One of two bead-maze wires on a toy's lid. Origin: centre of the lid's top, z up, in mm.

- Feet at (-41, -41) and (41, 41). Each passes a 3.2 bore through the 9 thick lid, then a loose 0.8 washer against its underside, in a 10 wide pocket whose floor is at z = -13. Pulls must reach the washer, pushes the floor.
- The other wire is a coil of radius 46, about 71 long, turns 28 apart. Its axis is level at z = 67, over the origin, 7.5 degrees from the y axis. Its legs stand at (41, -41) and (-41, 41). Beads on both wires must pass.
- Four beads, 14 across with 5 bores, two 10 and two 12.8 long, must be able to rest on one straight leg, above a collar 2.5 high.

A child leans on the middle with 90 N, or pulls up as hard; it must spring back. 20,000 a year.

The way through the coil is along its axis. So the wire rises at one foot, runs level at 71 mm to the middle, turns along y through the loops and leaves the same way: a flat S. Centre to centre it stays over 25 mm from the coil, and two passing beads need about 16 mm.

With pinned feet, 45 N at 41 mm gives 696 MPa of bending and 348 MPa of twist in 3 mm wire, or 920 MPa combined. That calls for hard-drawn carbon steel, taken at 1200 MPa, bent cold and powder coated.

Bends of 18 mm radius take 1.2 mm of a long bead's 1.8 mm play. They leave 53 mm of straight leg, and the collar and four beads need 48 mm.

Each foot stays bare and ends on the pocket's floor. A 2.3 mm groove, 0.65 mm wide and 2.6 mm from the tip, takes an E-clip under the washer; 90 N there is 22 MPa.

The part in CadQuery (millimetres):

```python
"""Wave wire. z = 0 is the lid's top."""

import cadquery as cq

LEAD_IN = 0.5
LID_T = 9
WIRE_D, FOOT = 3, 41  # hard-drawn wire
WAVE_H, WAVE_R = 71, 18
CLIP_T = 0.6
GROOVE_D, GROOVE_W = 2.3, 0.65  # its groove in the wire's foot, to DIN 6799
FOOT_WASHER = 9, 3.2, 0.8  # M3, ISO 7093: outside, bore, thickness
POCKET_DEEP = 4
WIRE_IN = LID_T + POCKET_DEEP
GROOVE_AT = POCKET_DEEP - FOOT_WASHER[2] - CLIP_T  # from the tip to the flank that the clip bears on


def with_feet(bent):
    """Both tips of a wire are chamfered, and grooved for their E-clips."""
    grooves = (
        cq.Workplane("XY", origin=(0, 0, GROOVE_AT - WIRE_IN))
        .pushPoints([(-FOOT, -FOOT), (FOOT, FOOT)])
        .circle(WIRE_D)
        .circle(GROOVE_D / 2)
        .extrude(GROOVE_W)
    )
    return bent.faces("<Z").edges().chamfer(LEAD_IN).cut(grooves)


def bent_path(points, radius):
    """A line through the points, with its square corners rounded."""
    points = [cq.Vector(*p) for p in points]
    edges = []
    start = points[0]
    for before, corner, after in zip(points, points[1:], points[2:]):
        along = (corner - before).normalized()
        bend = corner - along * radius
        end = corner + (after - corner).normalized() * radius
        edges.append(cq.Edge.makeLine(start, bend))
        edges.append(cq.Edge.makeTangentArc(bend, along, end))
        start = end
    edges.append(cq.Edge.makeLine(start, points[-1]))
    return cq.Wire.assembleEdges(edges)


path = bent_path(
    [(-FOOT, -FOOT, -WIRE_IN), (-FOOT, -FOOT, WAVE_H), (0, -FOOT, WAVE_H),
     (0, FOOT, WAVE_H), (FOOT, FOOT, WAVE_H), (FOOT, FOOT, -WIRE_IN)],
    WAVE_R,
)
wire = (
    cq.Workplane("XY", origin=(-FOOT, -FOOT, -WIRE_IN))
    .circle(WIRE_D / 2)
    .sweep(cq.Workplane(obj=path))
)

result = with_feet(wire)
```
